A robot's joystick and buttons sit on an aluminium plate, 222 mm wide and 6 mm thick, which juts 95 mm beyond the deck. People lean on its free edge with perhaps 100 N, and the edge should feel firmer. What is wanted is a stiffener under that edge, 50 a year. The plate has two sunk holes for M3 x 12 screws, 99 mm either side of its middle and 5 mm behind the edge. Under the plate, screw heads 5.5 mm across sit 14 mm behind the edge, 6 and 86 mm to the right of the middle.

The screw heads leave 14 − 2.75 = 11.25 mm behind the edge, so the strip is 10 mm wide. Stiffness has to come from its height.

I make it 8 mm high and as long as the plate is wide, 222 mm. Screwed only near its ends, it bends beside the plate rather than as one piece with it. Even so, for the 10 mm band along the edge the second moment grows from 10 × 6³/12 = 180 mm⁴ to 180 + 10 × 8³/12 = 607 mm⁴, more than three times.

The M3 threads go right through, and the 12 mm screws reach 6 mm into them. The strip is cut by laser from 8 mm 6061 plate, the same metal as its neighbour, and drilled and tapped in a jig. Its corners have 3 mm radii, since hands reach under the edge. But the radii round only the four upright corners, and alone would leave the edges round the underside sharp, which fingers meet first. So these edges, and the mouths of the two threads there, have a 0.5 mm chamfer, cut after tapping. It takes only 4 mm⁴ off the second moment.

CAD program (FreeCAD, mm):

```python
"""Corner strip. Stiffens the corner plate's free edge.

The origin is the middle of the strip's underside, 5 mm behind the plate's edge; z points up to the plate.
"""

import FreeCAD as App
import Part
from FreeCAD import Vector

CORNER_PLATE = (222, 150, 6)
CORNER_STRIP = (10, 8)
EDGE_BREAK = 0.5  # chamfer round the underside, where fingers reach


def tapped_through(points, size, thick):
    """Thread holes right through, at the thread's outer diameter."""
    return [Part.makeCylinder(size / 2, thick + 2, Vector(x, y, -1)) for x, y in points]


STRIP_SCREWS = [(side * (CORNER_PLATE[0] / 2 - 12), 0) for side in (-1, 1)]

x, y = CORNER_PLATE[0] / 2, CORNER_STRIP[0] / 2

strip = Part.makeBox(2 * x, 2 * y, CORNER_STRIP[1], Vector(-x, -y, 0))
corners = [e for e in strip.Edges if abs(e.CenterOfMass.z - CORNER_STRIP[1] / 2) < 1e-6]
strip = strip.makeFillet(3, corners)
strip = strip.cut(tapped_through(STRIP_SCREWS, 3, CORNER_STRIP[1]))

underside = [e for e in strip.Edges if abs(e.CenterOfMass.z) < 1e-6]
strip = strip.makeChamfer(EDGE_BREAK, underside)  # the outline and both thread mouths

result = strip
Part.show(result)
```
